Side wall of a 600 mm busway housing. Two face each other, one turned end for end. Datum: x outward from the wall's inner face, y from mid-length, z from mid-height.

- Outline for the joint covers: x up to 26, z ±64.
- Two covers have 3 mm legs against the inner face, up to z ±60.5. Their 6 mm holes: y ±80 and ±240 at z 26; y ±87.5 at z -26; y ±232.5 at z -48. The seam on top of the legs needs shelter from drips.
- End blocks outside, 34 long and 122 high, flush with y ±300; M6 threads at y ±283, z ±51. They are tinned, and earth the wall where they bear on it.
- Guard plates seat on the blocks' ends between z ±39 and must touch nothing else.
- M10 hangers at y ±230, z 49; 520 N each.
- 5 mm drain at y -257, z 20.6.
- A fault pushes each cover outward along z with 11 kN per wall.
- Indoors, 40 °C; 4,000 a year.

The section is constant, so I extrude it in 6063-T6, saw it to 600 and drill it in one set-up, all but the rivet holes: those are made through wall and legs together at assembly. Powder coat protects it, except on the web's outer face beyond y ±266, which is masked: the blocks earth the wall there, and coat would insulate the joint.

The web is 3 mm. A fault puts 11 kN on four rivets, 2.75 kN each. The upper row is countersunk 1.6 mm deep; counting half of that depth, it bears 2,750 / (6 x 2.2) = 208 MPa, under a bearing yield near 270.

The flanges are 2 mm thick and 30 wide. They reach 4 mm inward past the web, over the 3 mm legs, and shed drips clear of the seam. Their inner faces stand at z ±62, which leaves the legs 1.5 mm to find their own height and the blocks 1 mm at each end. An M10 washer at z 49 clears the flange by 3 mm.

Each end of the web is cut back 2 mm over the middle 80 mm, so the guard plates land on the blocks alone. The single drain hole serves both walls: turned end for end, it drains opposite ends.

The model, in FreeCAD:

```python
"""Side channel."""

import math

import FreeCAD as App
import Part
from FreeCAD import Vector

HOUSING_L = 600
HOUSING_W = 111
HOUSING_H = 128
FLANGE_T = 2
WEB_T = 3
FLOOR_T = 4  # of the covers
LIP = 4  # reaches over the cover's leg and keeps drips off the seam
PROFILE_R = 0.5  # corners of the extrusions
HANGER_D = 11  # ISO 273 clearance for an M10 hanger bolt
HANGER_SPAN = 460
HANGER_Z = 49  # from the housing's middle, like all holes; low enough for an ISO 7089 washer and a socket under the flange
RIVET_HOLE = 6  # reamed through web and leg together while the press holds the stack, so that the covers can't slip back
RIVET_COUNT = 4  # in a top row
RIVET_PITCH = 160
RIVET_Z = 26
LOW_RIVET_SPAN = 175  # the middle pair of a bottom row
CORNER_RIVET_SPAN = 465  # its first and its last
CORNER_RIVET_Z = 48
DRAIN_D = 5  # one through each wall of the top trough, at opposite ends
DRAIN_AT = 257  # from the middle of the length
DRAIN_SILL = 0.6  # over the trough's floor, and clear of the seam seal
NOTCH_L = 80  # a web's end is cut back level with the covers, so that the end plates seat on the blocks alone
NOTCH_R = 5
LIVE_COUNT = 4  # three phases and a full neutral
BAR_W = 55
BAR_T = 5
EARTH_T = 3  # of the earth bar, which lies bare on the top cover's unpainted floor
TURN_T = 0.125  # a turn of class B polyester film, or a half-lapped pass of tape
FILM_TURNS = 4  # of a live bar's sleeve
EDGE_ROOM = 1.5  # between the insulated bars and each web
END_GAP = 2  # covers and webs end short of the blocks, and sealant fills the gap
BLOCK_L = 34
BLOCK_ROWS = 102  # tapped right through: block screw from inside, joint cover from outside
SCREW_HOLE = 6.6  # ISO 273
FLUSH_HEAD_D, FLUSH_HEAD_ANGLE = 11.5, 120  # GB/T 954, the outer heads of the top rows
END = HOUSING_L / 2
FILM_T = FILM_TURNS * TURN_T
STACK_PITCH = BAR_T + 2 * FILM_T
STACK_H = LIVE_COUNT * STACK_PITCH + EARTH_T
ROOM_W = BAR_W + 2 * (FILM_T + EDGE_ROOM)
FLANGE_W = (HOUSING_W - ROOM_W) / 2 + LIP
COVER_L = HOUSING_L - 2 * END_GAP
DRAIN_Z = (STACK_H + DRAIN_D) / 2 + FLOOR_T + DRAIN_SILL
BLOCK_REACH = HOUSING_L - BLOCK_L
RIVET_YS = [(k - (RIVET_COUNT - 1) / 2) * RIVET_PITCH for k in range(RIVET_COUNT)]
SHANK_HOLES = [(end * BLOCK_REACH / 2, BLOCK_ROWS / 2, SCREW_HOLE) for end in (-1, 1)]
HANGER_HOLES = [(end * HANGER_SPAN / 2, HANGER_Z, HANGER_D) for end in (-1, 1)]
TOP_RIVET_HOLES = [(y, RIVET_Z, RIVET_HOLE) for y in RIVET_YS]
BOTTOM_RIVET_HOLES = sorted((end * span / 2, z, RIVET_HOLE) for span, z in ((LOW_RIVET_SPAN, RIVET_Z), (CORNER_RIVET_SPAN, CORNER_RIVET_Z)) for end in (-1, 1))
DRAIN_HOLES = [(-DRAIN_AT, DRAIN_Z, DRAIN_D)]
WEB_HOLES = TOP_RIVET_HOLES + SHANK_HOLES + HANGER_HOLES + DRAIN_HOLES + [(y, -z, d) for y, z, d in reversed(BOTTOM_RIVET_HOLES + SHANK_HOLES)]


def channel_profile():
    """The channel as extruded. The web's inner face lies on x = 0, the flanges point to +x."""
    tip = FLANGE_W - LIP
    top = HOUSING_H / 2
    under = top - FLANGE_T
    corners = [Vector(x, 0, z) for x, z in (
        (-LIP, -top), (tip, -top), (tip, -under), (WEB_T, -under),
        (WEB_T, under), (tip, under), (tip, top), (-LIP, top),
        (-LIP, under), (0, under), (0, -under), (-LIP, -under),
    )]
    arcs = []
    for i, corner in enumerate(corners):
        back = (corners[i - 1] - corner).normalize() * PROFILE_R
        ahead = (corners[(i + 1) % len(corners)] - corner).normalize() * PROFILE_R
        middle = corner + (back + ahead) * (1 - math.sqrt(0.5))
        arcs.append((corner + back, middle, corner + ahead))
    edges = []
    for i, arc in enumerate(arcs):
        edges.append(Part.Arc(*arc).toShape())
        edges.append(Part.LineSegment(arc[2], arcs[(i + 1) % len(arcs)][0]).toShape())
    return Part.Face(Part.Wire(edges))


def notch(y):
    """A slot through the web, upright and centred on y."""
    low, high, h = y - NOTCH_R, y + NOTCH_R, NOTCH_L / 2
    outline = Part.Wire([
        Part.LineSegment(Vector(0, high, -h), Vector(0, high, h)).toShape(),
        Part.Arc(Vector(0, high, h), Vector(0, y, h + NOTCH_R), Vector(0, low, h)).toShape(),
        Part.LineSegment(Vector(0, low, h), Vector(0, low, -h)).toShape(),
        Part.Arc(Vector(0, low, -h), Vector(0, y, -h - NOTCH_R), Vector(0, high, -h)).toShape(),
    ])
    return Part.Face(outline).extrude(Vector(WEB_T, 0, 0))


profile = channel_profile()
channel = profile.translated(Vector(0, -END, 0)).extrude(Vector(0, HOUSING_L, 0))
for end in (-1, 1):
    channel = channel.cut(notch(end * (COVER_L / 2 + NOTCH_R)))
for y, z, d in WEB_HOLES:
    channel = channel.cut(Part.makeCylinder(d / 2, WEB_T, Vector(0, y, z), Vector(1, 0, 0)))
head_h = FLUSH_HEAD_D / 2 / math.tan(math.radians(FLUSH_HEAD_ANGLE / 2))
for y in RIVET_YS:
    channel = channel.cut(Part.makeCone(FLUSH_HEAD_D / 2, 0, head_h, Vector(WEB_T, y, RIVET_Z), Vector(-1, 0, 0)))

result = channel
Part.show(result)
```
